The handle of a basin's stop valve must match traditional cross-handled taps, and gives a quarter turn, clockwise to shut, between two hard stops. Heights are from the top of the body's 11.5 mm boss. The stem stands 4 mm above it, 7.94 mm in diameter with flats 5.94 mm apart that face the outlet when open; an M4 pan-head screw, head 8 × 3.1 mm, holds the handle down. Opposite the outlet, a lug 3.6 mm wide, flush with the boss top and 5.3 mm tall, reaches 9.3 mm from the axis. A cap with an M10 × 0.75 shank 4.5 mm long later covers the screw. A hand may twist with 5 N m against a stop or press 150 N on an arm's end; normal turning takes at most 44 N at 25 mm. The handle may sweep 65 mm and, with the cap's 3 mm head on it, rise 17 mm. It stays dry, and 100,000 a year are wanted.

Arms, stem socket and stops all come out of one die if the handle is cast in zinc, which suits this volume. The die parts through the arms, and the hub has 1.5° of draft. Brushed nickel matches the taps.

Four arms reach 28.4 mm and swell to 10.4 mm at their ends. So thick a section tends to freeze with voids, so a rounded flute 3.6 mm wide takes metal out of each underside.

Two tabs hang 2.7 mm below the hub around the boss. Their end faces lie 1.8 mm off the axis, half the lug's width, so the travel is exactly 90°. At 5 N m a tab presses on the lug with about 700 N over some 3 mm², or 230 MPa. That is about zinc's yield and needs a test.

The socket's flats are 6.03 mm apart, for little play. The hub clears the boss by 0.25 mm. A 1.5 mm web takes the screw, and the cap's thread is tapped above it.

CAD program (CadQuery, mm):

```python
"""Cross handle, as it stands when open, the outlet toward -Y. Z = 0 is the plane of the arms, 6.8 mm above the boss top.

AXIS_Z (the ball's centre), BOSS_TOP and ARM_Z are heights from the body's inlet face; STEM_TOP is from the ball's centre.
"""

from math import atan, cos, hypot, radians, sin, sqrt, tan
import cadquery as cq

AXIS_Z = 30.7
BOSS_TOP = 46
LUG_W = 3.6
EDGE = 0.3
STEM_D = 8
STEM_AF = 6
STEM_TOP = 19.3
ARM_Z, ARMS = 52.8, 4
ARM_REACH, ARM_TIP_D, ARM_TAPER = 28.4, 10.4, 4.5
HUB_D, HUB_TOP_D, HUB_ROUND = 17.6, 15.6, 0.6
HUB_TOP, TAB_H, TAB_ROUND, SKIRT_ROUND = 6.7, 2.7, 1.8, 0.5
END_FLOAT = 0.25  # between hub and boss
TAB_BORE, HUB_FLOOR, SCREW_HOLE_D = 12.6, -1.3, 4.5
SOCKET_ROOM = 0.03  # for the socket's plating
FLUTE_D, FLUTE_L, FLUTE_DROP = 3.6, 11, 4.2  # a full round arm freezes with voids: a shallow flute eases its underside
DRAFT, CORE_DRAFT, SOCKET_DRAFT = 1.5, 3, 0.5
CAP_THREAD_D = 10
CAP_PITCH = 0.75
CAP_TAP_DEPTH = 6
TRAVEL = 90


def slope(angle):
    return tan(radians(angle))


HUB_BOTTOM = BOSS_TOP + END_FLOAT - ARM_Z
SOCKET_FLOOR = AXIS_Z + STEM_TOP - ARM_Z


def handle_arm():
    """One arm along +X, with the flute in its underside."""
    taper = radians(ARM_TAPER)
    tip_r = ARM_TIP_D / 2
    tip_x = ARM_REACH - tip_r
    half_turn = radians(90 + ARM_TAPER) / 2
    flank_x, flank_y = tip_x - tip_r * sin(taper), tip_r * cos(taper)
    flank_l = ARM_REACH - ARM_TIP_D
    root_x, root_y = flank_x - flank_l * cos(taper), flank_y - flank_l * sin(taper)
    arm = (
        cq.Workplane("XY")
        .moveTo(ARM_REACH, 0)
        .threePointArc((tip_x + tip_r * cos(half_turn), tip_r * sin(half_turn)), (flank_x, flank_y))
        .lineTo(root_x, root_y)
        .lineTo(root_x, 0)
        .close()
        .revolve(360, (0, 0, 0), (1, 0, 0))
    )
    r = FLUTE_D / 2
    diagonal = r * sqrt(0.5)
    flute = (
        cq.Workplane(cq.Plane((tip_x, 0, -FLUTE_DROP), (cos(taper), 0, sin(taper)), (-sin(taper), 0, cos(taper))))
        .moveTo(r, 0)
        .threePointArc((diagonal, -diagonal), (0, -r))
        .lineTo(-FLUTE_L, -r)
        .threePointArc((-FLUTE_L - diagonal, -diagonal), (-FLUTE_L - r, 0))
        .close()
        .revolve(360, (0, 0, 0), (1, 0, 0))
    )

    def on_rim(edge):
        # The rim's only circle, at the tip, is smaller than the flute
        if edge.geomType() == "CIRCLE":
            return edge.radius() < 0.95 * r
        return edge.geomType() != "LINE"

    return arm.cut(flute).edges().filter(on_rim).fillet(HUB_ROUND)


def stem_outline(workplane, room):
    """The stem's round with two flats, larger by room all round."""
    r, flat = STEM_D / 2 + room, STEM_AF / 2 + room
    x = sqrt(r**2 - flat**2)
    return (
        workplane.moveTo(-x, -flat)
        .lineTo(x, -flat)
        .threePointArc((r, 0), (x, flat))
        .lineTo(-x, flat)
        .threePointArc((-r, 0), (-x, -flat))
        .close()
    )


def handle_casting():
    """The handle as it leaves the die, parted through the arms."""
    foot = HUB_BOTTOM - TAB_H
    # The hub's side leaves the parting plane at the draft angle and curves in to the top
    inset = (HUB_D - HUB_TOP_D) / 2
    side_r = hypot(inset, HUB_TOP) / 2 / sin(atan(inset / HUB_TOP) - radians(DRAFT))
    casting = (
        cq.Workplane(cq.Plane((0, 0, 0), (1, -1, 0), (-1, -1, 0)))
        .moveTo(0, HUB_TOP)
        .lineTo(0, HUB_BOTTOM)
        .lineTo(TAB_BORE / 2, HUB_BOTTOM)
        .lineTo(TAB_BORE / 2 + TAB_H * slope(CORE_DRAFT), foot)
        .lineTo(HUB_D / 2 + foot * slope(DRAFT), foot)
        .lineTo(HUB_D / 2, 0)
        .radiusArc((HUB_TOP_D / 2, HUB_TOP), -side_r)
        .close()
        .revolve(360, (0, 0, 0), (0, 1, 0))
    )
    casting = casting.faces("<Z").edges(cq.selectors.RadiusNthSelector(-1)).fillet(TAB_ROUND)

    # Two gaps in the skirt, each the travel plus the lug, leave the stop tabs
    gap = (
        cq.Workplane("XY")
        .box(HUB_D, HUB_D, TAB_H, centered=False)
        .translate((-LUG_W / 2, -LUG_W / 2, foot))
    )
    for angle in (TRAVEL, TRAVEL + 180):
        casting = casting.cut(gap.rotate((0, 0, 0), (0, 0, 1), angle))
    casting = (
        casting.faces("%CONE")
        .sort(lambda f: f.Area())[-1]
        .edges()
        .filter(lambda e: foot + TAB_ROUND + EDGE < e.Center().z < HUB_BOTTOM + EDGE)
        .fillet(SKIRT_ROUND)
    )
    casting = casting.faces(">Z").edges().fillet(HUB_ROUND)

    arm = handle_arm()
    for i in range(ARMS):
        casting = casting.union(arm.rotate((0, 0, 0), (0, 0, 1), i * 360 / ARMS))

    def at_arm_root(edge):
        c = edge.Center()
        return (
            edge.geomType() not in ("LINE", "CIRCLE")
            and hypot(c.x, c.y) < HUB_D / 2
            and abs(c.z) < ARM_TIP_D / 2
        )

    casting = casting.edges().filter(at_arm_root).fillet(HUB_ROUND)

    # The socket for the stem's flats, and the cored room for screw and cap
    socket = stem_outline(cq.Workplane("XY", origin=(0, 0, SOCKET_FLOOR)), SOCKET_ROOM / 2)
    socket = stem_outline(
        socket.workplane(offset=HUB_BOTTOM), SOCKET_ROOM / 2 - HUB_BOTTOM * slope(SOCKET_DRAFT)
    ).loft()
    core = (
        cq.Workplane("XY", origin=(0, 0, HUB_TOP))
        .circle((CAP_THREAD_D - CAP_PITCH) / 2 - EDGE)
        .extrude(HUB_FLOOR + EDGE - HUB_TOP, taper=CORE_DRAFT)
    )
    return (
        casting.cut(socket)
        .cut(core)
        .faces(">Z")
        .workplane(origin=(0, 0, HUB_TOP))
        .hole(SCREW_HOLE_D)
    )


handle = (
    handle_casting()
    .faces(">Z")
    .workplane(origin=(0, 0, HUB_TOP))
    .cskHole(CAP_THREAD_D, CAP_THREAD_D + 2 * EDGE, 90, CAP_TAP_DEPTH)
    .faces(">Z")
    .workplane(origin=(0, 0, HUB_TOP))
    .hole(CAP_THREAD_D - CAP_PITCH, HUB_TOP - HUB_FLOOR)
)

result = handle
```
